Shaft of a 3,000 rpm servo motor: 2.39 N m rated, 7.1 N m at peak, reversing. Distances run backwards from the motor's mounting face.

- Output end: 19 mm across, standing 35 mm out of the face, with a key 6 x 6 x 25 sunk 3.5 mm.
- Front ball bearing, bore 20, from 2 to 16; it must fix the shaft both ways.
- Rotor: a steel ring with magnets, bore 22.00, from 26 to 66.
- Rear ball bearing, bore 15, from 70 to 81, pushed forward by a spring washer.
- Encoder hub: bore 8, seated at 86 and drawn on by an M3 screw in the shaft's end.

Annual quantity: 3,000.

Torque hardly loads this shaft: 7.1 N m makes about 6 MPa at the 18.5 mm run-out groove, before the keyseat. The standard bores set its sizes, and plain C45 is enough without hardening.

One collar of 26 mm, between front bearing and rotor, stops both. From it the diameters only fall: 20 and 19 toward the output; 22, 20, 15, 12 and 8 toward the encoder. Every part therefore slides on from its own end. A circlip in front of the first bearing locks it against the collar, so this bearing fixes the shaft and the rear one can follow its spring.

The rotor's seat is 22.03 mm. Over 40 mm of length that press fit holds many times the peak torque, so it needs no key. The bearing seats are 0.01 mm over their bores.

The shaft is turned from both ends, the keyseat milled, and all seats ground, with run-out grooves at their shoulders. The rear end has an M3 thread 8 mm deep.

The part in CadQuery (millimetres):

```python
"""Rotor shaft. Z runs backwards along its axis, and the motor's mounting face lies at z = 185."""

import math
import cadquery as cq

LEAD_IN = 0.5
TAP_DRILL = {2: 1.6, 3: 2.5, 4: 3.3, 5: 4.2, 6: 5, 10: 9}
PITCH = {2: 0.4, 3: 0.5, 4: 0.7, 5: 0.8, 6: 1, 10: 1}


def slope(degrees):
    return math.tan(math.radians(degrees))


BEARINGS = {"6001": (12, 28, 8), "6201": (12, 32, 10), "6202": (15, 35, 11), "6005": (25, 47, 12), "6204": (20, 47, 14), "3006": (30, 55, 19), "16006": (30, 55, 9)}
SHAFT_CLIPS = {17: (1, 16.2, 1.1, 3.8, 2.3, 1.7), 20: (1.2, 19, 1.3, 4, 2.6, 2), 25: (1.2, 23.9, 1.3, 4.4, 3, 2), 30: (1.5, 28.6, 1.6, 5, 3.5, 2)}
MOTOR_KEY = (6, 6, 25, 3.5, 2.8)
PRESS = 0.03
K5 = 0.01  # a bearing's journal over its bore
RELIEF_W, RELIEF_DEPTH = 1.3, 0.25  # run-out for the grinding wheel
MOTOR_FACE = 185
MOTOR_SPIGOT_L = 3
MOTOR_SHAFT_D, MOTOR_SHAFT_L = 19, 35  # 80 mm servo shaft
STACK = (211, 251)
ROTOR_SEAT_D = 22
ROTOR_COLLAR_D = 26
FRONT_BEARING_Z = 187
REAR_BEARING_Z = 255
ENCODER_STUB_D = 8
ENCODER_STUB = (271, 280)
ENCODER_HUB_D = 12


def revolved(points):
    """A half section (radius, z), revolved about Z."""
    return cq.Workplane("XZ").polyline(points).close().revolve(360, (0, 0, 0), (0, 1, 0))


def drill_depth(thread, depth):
    return depth + 2 * PITCH[thread]


def tapped_hole(thread, depth):
    """A blind tapped hole down from z = 0: the thread at its major diameter, then the tap drill and its point."""
    r, full = TAP_DRILL[thread] / 2, drill_depth(thread, depth)
    return revolved([(0, 0), (thread / 2, 0), (thread / 2, -depth), (r, -depth), (r, -full), (0, -full - r / slope(70))])


def shaft_outline(start, steps):
    """The outside of a stepped shaft as (radius, z), with a lead-in on every step."""
    radii, points = [0, *[d / 2 for d, _, _ in steps], 0], []
    for k, (d, end, _) in enumerate(steps):
        r, ends = d / 2, []
        for z, way, other in ((start, 1, radii[k]), (end, -1, radii[k + 2])):
            c = r - other if r - other < 0.9 else min(LEAD_IN, 0.4 * (r - other), 0.4 * (end - start))
            ends.append([(r - c, z), (r, z + way * c)] if c > 0.1 else [(r, z)])
        points += [p for p in ends[0] + ends[1][::-1] if not points or math.dist(p, points[-1]) > 0.001]
        start = end
    return points


def reliefs(start, steps):
    """The run-out groove where a ground seat meets a shoulder, as (root diameter, from, to)."""
    grooves = []
    for k, (d, end, ground) in enumerate(steps):
        if ground and k and steps[k - 1][0] > d + 0.1:
            grooves.append((d - 2 * RELIEF_DEPTH, start, start + RELIEF_W))
        if ground and k + 1 < len(steps) and steps[k + 1][0] > d + 0.1:
            grooves.append((d - 2 * RELIEF_DEPTH, end - RELIEF_W, end))
        start = end
    return grooves


def clip_groove(size, z, way):
    """A DIN 471 groove that starts at the face z of what the circlip holds."""
    _, d, width, *_ = SHAFT_CLIPS[size]
    return (d, *sorted((z, z + way * width)))


def turned(outline, grooves=()):
    """A turned shaft, from its outline and its grooves."""
    shaft = revolved([(0, outline[0][1]), *outline, (0, outline[-1][1])])
    for d, a, b in grooves:
        shaft = shaft.cut(revolved([(d / 2, a), (d / 2 + 3, a), (d / 2 + 3, b), (d / 2, b)]))
    return shaft


def key_plane(seat_d, key, z):
    """The floor of a keyseat, with x along the shaft."""
    return cq.Plane(origin=(seat_d / 2 - key[3], 0, z), xDir=(0, 0, 1), normal=(1, 0, 0))


def keyseat(plane, key):
    return cq.Workplane(plane).slot2D(key[2], key[0]).extrude(key[1] + 2)


HUB_SLOT_START = MOTOR_FACE - MOTOR_SHAFT_L + 2
MOTOR_KEY_PLANE = key_plane(MOTOR_SHAFT_D, MOTOR_KEY, HUB_SLOT_START + 1 + MOTOR_KEY[2] / 2)
FRONT_CLIP = clip_groove(20, FRONT_BEARING_Z, -1)
ROTOR_SHAFT = (
    MOTOR_FACE - MOTOR_SHAFT_L,
    [
        (MOTOR_SHAFT_D - 0.01, MOTOR_FACE - MOTOR_SPIGOT_L, True),
        (20 + K5, FRONT_BEARING_Z + BEARINGS["6204"][2], True),
        (ROTOR_COLLAR_D, STACK[0], False),
        (ROTOR_SEAT_D + PRESS, STACK[1], True),
        (20, REAR_BEARING_Z, False),
        (15 + K5, REAR_BEARING_Z + BEARINGS["6202"][2], True),
        (ENCODER_HUB_D, ENCODER_STUB[0], False),
        (ENCODER_STUB_D - 0.01, ENCODER_STUB[1], True),
    ],
)
ROTOR_GROOVES = [*reliefs(*ROTOR_SHAFT), FRONT_CLIP]
CENTRE_THREAD_DEPTH = 8

result = (
    turned(shaft_outline(*ROTOR_SHAFT), ROTOR_GROOVES)
    .cut(keyseat(MOTOR_KEY_PLANE, MOTOR_KEY))
    .cut(tapped_hole(3, CENTRE_THREAD_DEPTH).translate((0, 0, ENCODER_STUB[1])))
)
```
